Fixed body of a car door's key lock. x runs along its axis from the lever's outer face to the key; the lever's arm points to -y, z is up.

- Carrier: 33.5 mm flange, x 14 to 16; 3 mm bayonet wing, radius 21.6, from x 22.4; 22 mm nose ending at x 41.
- M6 screw, 11 mm head, 45° in the xy plane; seat at (25.7, -26.7, 0).
- Turning sleeve: 17.6 to 18 mm across, x 14.4 to 34.3; from x 33 on, its end is cut away over 136° underneath.
- Core: 13 mm at the rear; 18 mm shoulder ending at x 38.2, pulled with 2 kN. Its O-ring seals against the bore at x 36.1. Its reset lug, 32° wide, rests underneath in the sleeve's gap, x 33.1 to 34.3.
- Catch: 15.2 wide, x 13 to 21.4, foot at z -15, sinks 1.6; its springs stand at z -17.1.
- Lever: 30° lug above the axis, radius 10.6 to 12.9, reaching x 14.95. Stop it at ±45° under 2 N m.
- Return spring: 1.1 mm legs need a fixed rest 17 to 20 mm out on -y. The arm's back is at x 3.
- Rain must drain. 200,000 yearly.

The body needs a flange, a wing, a slanted screw seat and a deep bore at 200,000 a year, so it is a zinc die casting parted through the axis. The hook's U opens upward, along the die's draw.

Bore, catch chamber, stop groove and post all run along x, where slides can form them. The bore has 0.6° of draft, like the sleeve, and 0.1 mm of play round it.

The stop groove spans 120°: the 30° lug plus 45° each way. The post ends at x 3.5, only 0.5 mm from the arm, so a 1.1 mm leg can't slip past. A boss round the catch leaves a floor of at least 1.2 mm under its springs.

After the core is in, the mouth is staked to a bead of 8.3 mm radius. It shears at 2,000 / (2π × 9.15 × 0.95) = 37 MPa under the pull. A 2 x 8 mm slot underneath drains the bore.

CAD program (CadQuery, mm):

```python
"""Housing."""

import math
import cadquery as cq

DRAFT, CORE_DRAFT, FACE_DRAFT = 1, 0.6, 2  # degrees: outside walls, bores and slots, ring faces
SMALL_EDGE, EDGE, BLEND = 0.3, 0.5, 0.8  # radii
PLAY = 0.1
FIT = 0.1  # the catch's whole play across its chamber
SWING = 45  # of the lever, each way
REAR_X, SHOULDER_R = 12.9, 14.5
FLANGE_X, FLANGE_T, FLANGE_R = 14, 2, 16.75
NECK_R, COLLAR_R = 12, 13.8
WING_X, WING_T, WING_R, WING_END_Y, WING_ROOT_Z = 22.4, 3, 21.6, 8.3, -2
RAMP_L, RAMP_DROP = 4.1, 1.2
NOSE_X, NOSE_R = 41, 11
PANEL_X, PANEL_L, PANEL_DEPTH, PANEL_ANGLES = 17.5, 3.7, 0.25, (68, 123)
POST_R, POST_T = 17.3, 3
POST_X = 3.5  # the post's tip, too near the lever's arm for the spring's wire to pass
FOOT_R, FOOT_W, FOOT_T, FOOT_FLANK, FOOT_CORNER = 21, 10, 2.8, 80, 1.5
LIP_X, BORE_R, MOUTH_L, MOUTH_FLARE = 14.4, 8.9, 1.2, 0.4
BEAD_X, BEAD_R, SWAGE_X, SWAGE_R = 38.35, 8.3, 39.3, 9.75  # the mouth is staked in before the core's head, against pulling
DRAIN_X, DRAIN = 33.3, (2, 8)  # open on both sides of the core's reset lug, which rests over it
CHAMBER_X, CHAMBER_TOP, CHAMBER_Z = 21.5, 4, 17.1
BOSS_X, BOSS_W, BOSS_Z = 23.2, 18.8, 18.4
STOP_X, STOP_R, STOP_ANGLE = 15.2, (10.6, 12.9), 15  # the lever's stop lug, in an arc groove
RIB_X, RIB_ROOT, BRACKET_H = 19.2, 8, 7
HOOK_AT, HOOK_SLANT = (25.7, -26.7, 0), 45
HOOK_IN, HOOK_OUT, HOOK_FRONT, HOOK_BACK, HOOK_TIP_R = 9.8, 8.8, 3, 2.5, (2, 2.8)
HEEL_T, HEEL_L, HEEL_STEP = 4, 1.5, 1.2
HOOK_UNDER, HOOK_SLOPE, CHIN_AT, CHIN_ANGLE, CHIN_R = 7.5, 14, 4.8, 35, 4
SLOT_W, SEAT_W, SEAT_FLARE, LEAD_Z, LEAD_ANGLE = 7, 11.5, 2, 1.5, 26
HOLLOW_X, HOLLOW_W, HOLLOW_L, HOLLOW_Z = 20.9, 2.7, 6.5, 5
WIRE = 1.1
COIL_R = 14.45
KNEE_R, KNEE_ANGLE, LEG_LEAN = 1.4, 9, 16
CORE_R = 6.5
CATCH_W = 15.2
HOOK = cq.Plane(HOOK_AT, (math.cos(math.radians(HOOK_SLANT)), -math.sin(math.radians(HOOK_SLANT)), 0), (0, 0, 1))
HOOK_SIDE = cq.Plane(HOOK_AT, HOOK.xDir, HOOK.yDir * -1)


def slope(angle):
    return math.tan(math.radians(angle))


def across(x):
    """A workplane square to the lock's axis; a sketch on it has y to the right and z upward."""
    return cq.Workplane("YZ", origin=(x, 0, 0))


def edges_at(body, *points):
    """For each point, the edge whose middle is nearest."""
    edges = body.edges().vals()
    return body.newObject(
        [min(edges, key=lambda edge: (edge.positionAt(0.5) - cq.Vector(point)).Length) for point in points]
    )


def polygon(*points):
    return cq.Sketch().face(cq.Wire.makePolygon([cq.Vector(*point) for point in points], close=True))


def rounded_rect(width, height, radius):
    return cq.Sketch().rect(width, height).vertices().fillet(radius)


def sector(inner, outer, start, end):
    """A part of a ring between two angles."""
    def at(r, angle):
        return r * math.cos(math.radians(angle)), r * math.sin(math.radians(angle))

    middle = (start + end) / 2
    ring = (
        cq.Workplane()
        .moveTo(*at(inner, start))
        .lineTo(*at(outer, start))
        .threePointArc(at(outer, middle), at(outer, end))
        .lineTo(*at(inner, end))
        .threePointArc(at(inner, middle), at(inner, start))
        .close()
    )
    return cq.Sketch().face(ring.val())


def between_legs(inner, outer):
    """The section that fits between the spring's legs, from one distance from the axis to another."""
    knee, lean = math.radians(KNEE_ANGLE), math.radians(LEG_LEAN)
    knee_r = (COIL_R + KNEE_R) * math.cos(knee) + KNEE_R * math.sin(lean)
    knee_z = (COIL_R + KNEE_R) * math.sin(knee) + KNEE_R * math.cos(lean)
    half = [knee_z - WIRE / 2 + 0.03 - (r - knee_r) * slope(LEG_LEAN) for r in (inner, outer)]
    return polygon((-inner, half[0]), (-outer, half[1]), (-outer, -half[1]), (-inner, -half[0]))


def on_hook(along, deep):
    return HOOK.toWorldCoords((along, deep)).toTuple()[:2]


def u_slot(width, depth):
    """A U that opens upward, from before the hook's front to a depth behind its seat."""
    flare = math.radians(SEAT_FLARE)
    x, y = width / 2 * math.cos(flare), -width / 2 * math.sin(flare)
    top_x, top_y = x + (BRACKET_H + 1) * math.sin(flare), y + (BRACKET_H + 1) * math.cos(flare)
    return (
        cq.Workplane(HOOK_SIDE)
        .workplane(offset=-depth)
        .moveTo(-x, y)
        .threePointArc((0, -width / 2), (x, y))
        .lineTo(top_x, top_y)
        .lineTo(-top_x, top_y)
        .close()
        .extrude(depth + HOOK_FRONT + EDGE)
    )


def bracket_hollow():
    # cores the bracket out from below
    return (
        cq.Workplane("XY", origin=(HOLLOW_X + HOLLOW_W / 2, -COLLAR_R - HOLLOW_L / 2, -BRACKET_H))
        .placeSketch(rounded_rect(HOLLOW_W, HOLLOW_L, 1))
        .extrude(BRACKET_H + HOLLOW_Z, taper=DRAFT)
        .faces(">Z")
        .edges()
        .fillet(EDGE)
    )


def bracket_half(inner, height):
    """The bracket's plan, drawn up or down from the parting plane; inner: its corners on the flange's side."""
    heel = on_hook(-SLOT_W / 2 - HEEL_L, HEEL_T)
    tip = [on_hook(HOOK_OUT, -HOOK_FRONT), on_hook(HOOK_OUT, HOOK_BACK)]
    plan = (
        polygon(*inner, *tip, on_hook(HEEL_STEP - SLOT_W / 2, HOOK_BACK), on_hook(-SLOT_W / 2, HEEL_T), heel, (heel[0], -RIB_ROOT))
        .vertices("<Y")
        .fillet(HOOK_TIP_R[0])
        .reset()
        .vertices(">X")
        .fillet(HOOK_TIP_R[1])
        .reset()
    )
    if height > 0:
        return cq.Workplane().placeSketch(plan).extrude(height, taper=DRAFT)

    # the lower half keeps its inner corners sharp all the way down
    outline = plan.wires().val()
    end = outline.offset2D(height * slope(DRAFT), "intersection")[0].translate(cq.Vector(0, 0, height))
    return cq.Workplane(obj=cq.Solid.makeLoft([outline, end]))


def bracket():
    """Rib, web and slanted hook, between flange and wing."""
    toe_x, toe_y = on_hook(-HOOK_IN, -HOOK_FRONT)
    web_x = FLANGE_X + EDGE

    # the rib's front leans back, as a lead-in to the seat
    ramp = cq.Plane((toe_x, toe_y, LEAD_Z), HOOK.xDir, HOOK_SIDE.zDir + cq.Vector(0, 0, slope(LEAD_ANGLE)))
    rib = (
        bracket_half([(RIB_X, -RIB_ROOT), (RIB_X, toe_y + RIB_X - toe_x), (toe_x, toe_y)], BRACKET_H)
        .cut(cq.Workplane(ramp).rect(4 * WING_R, 4 * WING_R).extrude(WING_R))
        .edges()
        .filter(lambda e: e.positionAt(0.5).z > 0.01)
        .fillet(BLEND)
    )

    start, chin = [(s, -HOOK_UNDER - s * slope(HOOK_SLOPE)) for s in (-WING_R - 1, CHIN_AT)]
    side = (
        polygon(start, chin, (CHIN_AT + (1 - chin[1]) * slope(CHIN_ANGLE), 1), (start[0], 1))
        .vertices("<Y")
        .fillet(CHIN_R)
    )
    web = (
        bracket_half([(web_x, -RIB_ROOT), (web_x, toe_y + toe_x - web_x)], -2 * BRACKET_H)
        .intersect(cq.Workplane(HOOK_SIDE).placeSketch(side).extrude(WING_R, both=True))
        .edges()
        .filter(lambda e: e.positionAt(0.5).z < -0.01)
        .fillet(BLEND)
    )

    part = rib.union(web)
    for slot in (u_slot(SLOT_W, HEEL_T + EDGE), u_slot(SEAT_W, 0)):  # for the shank and head of the car's slanting fixing screw
        part = part.cut(slot)
    return edges_at(part, (*on_hook(0, -HOOK_FRONT), -SEAT_W / 2), (*on_hook(0, 0), -SLOT_W / 2)).fillet(EDGE)


def foot_plate(thickness):
    """The foot of the spring's post, with its outer corners rounded."""
    root_r = BORE_R + 1
    root, tip = FOOT_W / 2, FOOT_W / 2 - (FOOT_R - root_r) / slope(FOOT_FLANK)
    return (
        across(FLANGE_X)
        .polyline([(-root_r, -root), (-root_r, root), (-FOOT_R, tip), (-FOOT_R, -tip)])
        .close()
        .extrude(thickness)
        .edges("|X and <Y")
        .fillet(FOOT_CORNER)
    )


def housing_bore(staked):
    """The lip, and the drafted bore in which sleeve and head run; its mouth is cast with a lead-in, and staked to a bead."""
    def wall(x):
        return x, BORE_R + (x - LIP_X) * slope(CORE_DRAFT)

    lead_in = [(NOSE_X, wall(NOSE_X)[1] + MOUTH_FLARE), wall(NOSE_X - MOUTH_L)]
    bead = [(NOSE_X, SWAGE_R), (SWAGE_X, SWAGE_R), (SWAGE_X, BEAD_R), (BEAD_X, BEAD_R), wall(BEAD_X)]
    return (
        cq.Workplane()
        .polyline([(REAR_X, 0), (NOSE_X, 0), *(bead if staked else lead_in), wall(LIP_X), (LIP_X, CORE_R + PLAY), (REAR_X, CORE_R + PLAY)])
        .close()
        .revolve(360, (0, 0, 0), (1, 0, 0))
    )


def drain():
    # behind the seal, on the side that is lowest in the door
    return (
        cq.Workplane("XY", origin=(DRAIN_X, 0, -NOSE_R))
        .placeSketch(rounded_rect(*DRAIN, BLEND))
        .extrude(NOSE_R - CORE_R, taper=FACE_DRAFT)
    )


def catch_chamber():
    # open to the rear
    return (
        cq.Workplane("YZ", origin=(CHAMBER_X, 0, -(CHAMBER_TOP + CHAMBER_Z) / 2))
        .placeSketch(rounded_rect(CATCH_W + FIT, CHAMBER_Z - CHAMBER_TOP, EDGE))
        .extrude(REAR_X - CHAMBER_X, taper=-CORE_DRAFT)
        .faces(">X")
        .edges()
        .fillet(SMALL_EDGE)
    )


def stop_groove():
    # its ends stop the lever
    half_angle, play = SWING + STOP_ANGLE, 2.5 * PLAY
    section = sector(STOP_R[0] - play, STOP_R[1] + play, 90 - half_angle, 90 + half_angle).vertices().fillet(SMALL_EDGE)
    return across(REAR_X).placeSketch(section).extrude(STOP_X - REAR_X, taper=CORE_DRAFT)


staked = True

flange_back, face = FLANGE_X + FLANGE_T, slope(FACE_DRAFT)

# shoulder, flange, neck, wing and nose
profile = (
    polygon(
        (REAR_X, 0), (NOSE_X, 0), (NOSE_X, NOSE_R), (WING_X + WING_T + (WING_R - NOSE_R) * face, NOSE_R), (WING_X + WING_T, WING_R),
        (WING_X, WING_R), (WING_X - (WING_R - NECK_R) * face, NECK_R), (flange_back + (FLANGE_R - NECK_R) * face, NECK_R),
        (flange_back, FLANGE_R), (FLANGE_X, FLANGE_R), (FLANGE_X, SHOULDER_R), (REAR_X, SHOULDER_R - SMALL_EDGE),
    )
    .vertices("not <Y")
    .fillet(EDGE - 0.1)
)
housing = cq.Workplane().placeSketch(profile).revolve(360, (0, 0, 0), (1, 0, 0))

# leaves a collar and one bayonet wing, with a ramp at its end
wing = (
    across(WING_X - 1)
    .polyline([(-2 * WING_R, WING_ROOT_Z), (WING_END_Y + WING_R * face, WING_ROOT_Z), (WING_END_Y, WING_R), (0, 2 * WING_R)])
    .close()
    .extrude(WING_T + 2)
)
wing_ramp = cq.Solid.extrudeLinear(
    cq.Wire.makePolygon(
        [
            cq.Vector(WING_X - RAMP_DROP, WING_END_Y - 2 * RAMP_L),
            cq.Vector(WING_X + 2 * RAMP_DROP, WING_END_Y + RAMP_L),
            cq.Vector(WING_X - RAMP_DROP, WING_END_Y + RAMP_L),
        ],
        close=True,
    ),
    [],
    cq.Vector(slope(DRAFT), 0, 1) * (WING_R + 1),
)
waste = (
    across(WING_X - 1)
    .circle(WING_R + 1)
    .extrude(WING_T + 2)
    .cut(wing)
    .union(cq.Workplane(obj=wing_ramp))
    .cut(across(0).circle(COLLAR_R).extrude(NOSE_X))
)
housing = housing.cut(waste).union(bracket())
housing = edges_at(housing, (WING_X, -(NECK_R + WING_R) / 2, BRACKET_H)).fillet(EDGE)
housing = edges_at(housing, *[(x, WING_END_Y, COLLAR_R + 1) for x in (WING_X + RAMP_DROP, WING_X + WING_T)]).fillet(SMALL_EDGE)

# the spring's post on its foot
foot = foot_plate(FOOT_T).faces(">X").edges().fillet(BLEND)

# the foot blends into the flange's rim
blend = (
    across(FLANGE_X)
    .placeSketch(sector(NECK_R, FLANGE_R - PLAY, 160, 200))
    .extrude(FLANGE_T - PLAY)
    .union(foot_plate(FLANGE_T - PLAY))
    .edges("|X")
    .filter(lambda e: abs(math.hypot(e.Center().y, e.Center().z) - FLANGE_R) < 2 * PLAY and abs(e.Center().z) < FOOT_W / 2)
    .fillet(FOOT_CORNER)
)
post = (
    across(FLANGE_X)
    .placeSketch(between_legs(POST_R, POST_R + POST_T).vertices().fillet(BLEND))
    .extrude(POST_X - FLANGE_X, taper=CORE_DRAFT)
)
housing = housing.union(foot).union(blend).union(post)
housing = housing.faces("<X").edges().fillet(EDGE)
housing = edges_at(housing, (FLANGE_X, -POST_R, 0)).fillet(EDGE)

# marking panel
housing = housing.cut(
    across(PANEL_X).placeSketch(sector(NECK_R - PANEL_DEPTH, NECK_R + 0.1, *PANEL_ANGLES)).extrude(PANEL_L)
)

# round the catch
boss = (
    cq.Workplane()
    .placeSketch(rounded_rect(2 * BOSS_X, BOSS_W, 2))
    .extrude(-BOSS_Z, taper=DRAFT)
    .faces("<Z")
    .edges()
    .fillet(1.5)
    .intersect(across(FLANGE_X).rect(4 * BOSS_Z, 4 * BOSS_Z).extrude(BOSS_X))
)
housing = housing.union(boss)

for room in (bracket_hollow(), housing_bore(staked), drain(), catch_chamber(), stop_groove()):
    housing = housing.cut(room)

result = housing
```
